Neighbouring cells in our 48 V battery are joined in series, pole to pole, by a link that carries 150 A continuously, either way. There are fourteen in a battery, so 4,200 a year.

The two poles are flat, 18 mm across and level with each other. Each has an upright M6 stud, with a conical washer 14 across and a nut on top. The studs are 75.9 apart, within 0.5. Cells swell by about 0.5 on every charge, and the poles then shift a little against each other. The link must not work on them, for as long as the battery lives.

An earthed steel channel runs along the row, 21.5 to one side of the studs' centres; keep live metal at least 5 from it. An insulating cover lies 24.9 above the poles. The air is dry, up to 40 °C. Stay under 3.5 A/mm² between the joints.

A solid bar would carry the current but pass every movement on to the poles. So the link is a stack of ten copper leaves, 0.3 mm each, pressure-welded only at its ends and tinned. In bending, ten loose leaves have a hundredth of the stiffness of one 3 mm bar: 10 × 0.3³ against 3³.

Between the poles the leaves rise in a hump, 42 long and 10 high with 45° slopes, which opens and closes as the studs move. It stays well below the cover.

The width of 24 gives 72 mm², so 150 A makes 2.1 A/mm². It also covers the 18 mm pole and leaves 9.5 to the earthed channel.

The flat ends have slots of 9 × 7, long along the link. They allow an M6 stud 1.5 mm either way, more than the 0.5 that the pitch may vary. Overall it is 99.9 long, with corners of 4 radius.

CAD program (OpenSCAD, mm):

```openscad
// Cell link.

$fn = 96;

CELL_T = 71.7;
SEPARATOR = 0.5;
FOAM_SQUEEZED = 3.7;
CELL_PITCH = CELL_T + SEPARATOR + FOAM_SQUEEZED;
BAR_T = 3;
LINK_W = 24;
BAR_CORNER = 4;
HUMP = [42, 10];
HUMP_BEND = 6;
POLE_SLOT = [9, 7];
eps = 0.01;

end = (CELL_PITCH + LINK_W) / 2;
foot = HUMP[0] / 2;
high = HUMP[1];

function way(a, b) = (b - a) / norm(b - a);
function left(w) = [-w.y, w.x];

// The arc around corner i of path, on the line d to the left of it.
function bend(path, i, t, r, d) =
    let (
        a = way(path[i - 1], path[i]),
        b = way(path[i], path[i + 1]),
        s = sign(cross(a, b)),
        path_r = s > 0 ? r + t : r,
        centre = path[i] + (left(a) + left(b)) * s * path_r / (1 + a * b),
        from = atan2(a.y, a.x),
        to = atan2(b.y, b.x),
        steps = ceil(abs(to - from) * $fn / 360)
    )
    [for (k = [0 : steps])
        let (w = from + (to - from) * k / steps)
        centre - s * (path_r - s * d) * [-sin(w), cos(w)]];

// The line d to the left of path, with its corners rounded.
function side(path, t, r, d) =
    let (n = len(path))
    [
        path[0] + d * left(way(path[0], path[1])),
        for (i = [1 : n - 2]) each bend(path, i, t, r, d),
        path[n - 1] + d * left(way(path[n - 2], path[n - 1]))
    ];

// A band t wide on the left of path, with inside radius r at each corner: the section of a bent sheet.
module folded(path, t, r) {
    other = side(path, t, r, t);
    polygon(concat(
        side(path, t, r, 0),
        [for (i = [len(other) - 1 : -1 : 0]) other[i]]
    ));
}

module pole_slot() {
    hull()
        for (y = [-1, 1])
            translate([0, y * (POLE_SLOT[0] - POLE_SLOT[1]) / 2])
                circle(d = POLE_SLOT[1]);
}

module outline() {
    difference() {
        offset(r = BAR_CORNER)
            square([LINK_W - 2 * BAR_CORNER, 2 * end - 2 * BAR_CORNER], center = true);
        for (y = [-1, 1])
            translate([0, y * CELL_PITCH / 2])
                pole_slot();
    }
}

intersection() {
    rotate([90, 0, 90])
        linear_extrude(height = LINK_W + 2 * eps, center = true)
            folded([[-end - eps, 0], [-foot, 0], [high - foot, high],
                    [foot - high, high], [foot, 0], [end + eps, 0]], BAR_T, HUMP_BEND);
    translate([0, 0, -eps])
        linear_extrude(height = high + BAR_T + 2 * eps)
            outline();
}
```
